A toy robot's body can slide along its axle. On one side a gear stops it; on the other we need a stop of your design.

The axle is plain steel, 2 mm across, chamfered 0.3 mm at its end, with no groove or shoulder. The stop is pushed on from that end, about 35 mm along, by hand. It ends up against a 0.6 mm card laid on the body's wooden side plate, and the card is then pulled out. The plate's axle hole is 2.2 mm.

It turns with the axle, up to 900 rpm, and now and then rubs on the wood. It carries no drive torque, only the sideways push of a 100 g toy being handled. It must not creep along the axle.

Quantity is 20,000 a year, and it should cost next to nothing.

With no groove to clip into, the stop has to hold by friction. A moulded polypropylene ring does that for very little money. It carries no torque, so a stiffer plastic is not needed.

The bore has two parts. A 2 mm guide with a 0.3 mm lead-in sets the ring straight on the axle. The last 2.5 mm are 1.92 mm wide and grip with 0.08 mm of interference. Keeping the grip that short limits the push by hand over those 35 mm. Guide and grip together make the ring 3.5 mm long.

Outside it is 5 mm across. The hole in the wood is 2.2 mm, so the ring covers it well and rubs on a flat face from 2.6 to 5 mm, about 14 mm². The outer edge at the far end is rounded by 0.3 mm.

The part in CadQuery (millimetres):

```python
"""Collar."""

import cadquery as cq

AXLE_D = 2
PRESS_BORE = 1.92  # tight over the scatter of moulding and wire
PRESS_L = 2.5  # only so much of a bore grips, so that it can be pushed on by hand
LEAD_IN = 0.3
COLLAR_D = 5
COLLAR_L = 3.5


def press_bore(length, stop=0):
    """The bore that first guides and then grips a 2 mm shaft, which enters at z = 0; just before a stop it narrows round the shaft's chamfer."""
    guide, r, tip = AXLE_D / 2, PRESS_BORE / 2, AXLE_D / 2 - LEAD_IN
    end = [(r, length - stop - (r - tip)), (tip, length - stop), (tip, length)] if stop else [(r, length)]
    grip_from = end[0][1] - PRESS_L
    return (
        cq.Workplane("XZ")
        .polyline([(0, 0), (guide + LEAD_IN, 0), (guide, LEAD_IN), (guide, grip_from - LEAD_IN), (r, grip_from), *end, (0, length)])
        .close()
        .revolve(360, (0, 0, 0), (0, 1, 0))
    )


bore = press_bore(COLLAR_L)
collar = (
    cq.Workplane("XY")
    .circle(COLLAR_D / 2)
    .extrude(COLLAR_L)
    .faces(">Z")
    .edges()
    .fillet(LEAD_IN)
    .cut(bore)
)

result = collar
```
